Two 40 mm air cylinders in a 106 × 54 mm housing, its corners bevelled 3 mm in front and 9 mm behind, need closing at their upper ends against 8 bar; their axes lie 28 mm either side of the middle and 23.5 mm behind the front face. A 7 mm air channel with its own O-ring opens beside each cylinder, 41 mm from the middle and 48 mm back, and its air must pass into that cylinder, which also needs a bleed point. If a piston's stop at the lower end is set too far out, the other piston's 19 mm end pad meets the cover, and both pistons together press it there with 2,011 N at 8 bar. The housing offers M5 threads at 48 mm either side, 4.5 and 42.5 mm back, and at 5.5 mm right, 4.5 back and 5.5 mm left, 49 back; coolant gets everywhere, and 200 covers are needed a year.

8 bar in both cylinders at once, inside 44.4 mm seal grooves, would lift the cover with 2 × 1,239 N, or 413 N a screw. A piston pressed against the cover is worse: its 2,011 N and the 1,239 N over the other piston make 3,250 N, off centre, and load the worst screw with nearly 700 N. A tightened M5 holds several kilonewtons, so strength isn't the problem. A blow at full speed isn't in this sum, so the stops must be set with the air throttled down. The air path sets the thickness. I drill a 3.3 mm duct from the rear edge beside each cylinder, at mid height of a 10 mm plate. Two short holes from the sealing face join it to the channel and the cylinder, and an M4 plug shuts its mouth. That leaves 2.2 mm of metal between duct and O-ring groove.

The grooves are 1.15 mm deep for 1.5 mm rings, so the cover seats metal to metal. The screw heads sit in recesses 5 mm deep, open to the edges, which an end mill cuts from above and chips can leave. An M4 bleed hole enters each cylinder 12 mm off its axis. The piece is milled from 6061 flat bar and anodised against coolant.

The model, in CadQuery:

```python
"""End cover."""

import cadquery as cq

BOTH = (1, -1)
THREAD_D, TAP_DRILL_D = 4, 3.3

BODY_W = 106
BODY_T = 54
FRONT_BEVEL, BACK_BEVEL = 3, 9
BODY_SIDE = [(BODY_W / 2 - FRONT_BEVEL, 0), (BODY_W / 2, FRONT_BEVEL), (BODY_W / 2, BODY_T - BACK_BEVEL), (BODY_W / 2 - BACK_BEVEL, BODY_T)]
BODY_SECTION = BODY_SIDE + [(-x, y) for x, y in reversed(BODY_SIDE)]
BORE_X = 28
BORE_Y = 23.5
BORES = [(s * BORE_X, BORE_Y) for s in BOTH]
SCREW_X, SCREW_FRONT, SCREW_BACK, SCREW_MID_X, SCREW_MID_BACK = 48, 4.5, 42.5, 5.5, 49
COVER_SCREWS = [(s * SCREW_X, y) for y in (SCREW_FRONT, SCREW_BACK) for s in BOTH] + [(SCREW_MID_X, SCREW_FRONT), (-SCREW_MID_X, SCREW_MID_BACK)]
SCREW_HOLE_D = 5.5
RING_SEAT = 1.15
COVER_GROOVE_D, COVER_GROOVE_W = 42, 2.4  # an O-ring's groove round each bore
LINK_D = 3.3  # holes from the sealing face into the drilled ducts
END_COVER_T, RECESS_R, RECESS_DEPTH = 10, 5, 5
BLEED_TAPS = [(s * 16, BORE_Y) for s in BOTH]
END_DUCT_X, END_DUCT_Z, END_LINKS_Y = 40, END_COVER_T / 2, (46.5, 34)  # each duct joins a channel to the bore beside it
END_DUCTS = [(s * END_DUCT_X, END_DUCT_Z) for s in BOTH]
END_DUCT_DEPTH, END_DUCT_TAP = BODY_T - END_LINKS_Y[1] + 2, 5.5
END_LINKS = [(s * END_DUCT_X, y) for s in BOTH for y in END_LINKS_Y]


def recess(x, y):
    """A cover's screw recess: open to the near edge, and at the corners to both."""
    out_x = 0 if abs(x) < SCREW_X else 12 * x / SCREW_X
    out_y = 16 if y > BORE_Y else -10
    plane = cq.Workplane("XY", origin=(x + out_x / 2, y + out_y / 2, END_COVER_T - RECESS_DEPTH))
    length = abs(out_y) + 2 * RECESS_R
    if out_x:
        return plane.rect(abs(out_x) + 2 * RECESS_R, length).extrude(RECESS_DEPTH).edges("|Z").fillet(RECESS_R)
    return plane.slot2D(length, 2 * RECESS_R, 90).extrude(RECESS_DEPTH)


cover = cq.Workplane("XY").polyline(BODY_SECTION).close().extrude(END_COVER_T)
for x, y in COVER_SCREWS:
    cover = cover.cut(recess(x, y))

# the O-ring grooves in the sealing face
grooves = (
    cq.Workplane("XY")
    .pushPoints(BORES)
    .circle((COVER_GROOVE_D + COVER_GROOVE_W) / 2)
    .circle((COVER_GROOVE_D - COVER_GROOVE_W) / 2)
    .extrude(RING_SEAT)
)
cover = cover.cut(grooves)

screw_holes = cq.Workplane("XY").pushPoints(COVER_SCREWS).circle(SCREW_HOLE_D / 2).extrude(END_COVER_T)
bleed_taps = cq.Workplane("XY").pushPoints(BLEED_TAPS).circle(THREAD_D / 2).extrude(END_COVER_T)
cover = cover.cut(screw_holes).cut(bleed_taps)

back = cq.Workplane("XZ", origin=(0, BODY_T, 0))
ducts = back.pushPoints(END_DUCTS).circle(TAP_DRILL_D / 2).extrude(END_DUCT_DEPTH)
duct_taps = back.pushPoints(END_DUCTS).circle(THREAD_D / 2).extrude(END_DUCT_TAP)
links = cq.Workplane("XY").pushPoints(END_LINKS).circle(LINK_D / 2).extrude(END_DUCT_Z)

result = cover.cut(ducts).cut(duct_taps).cut(links)
```
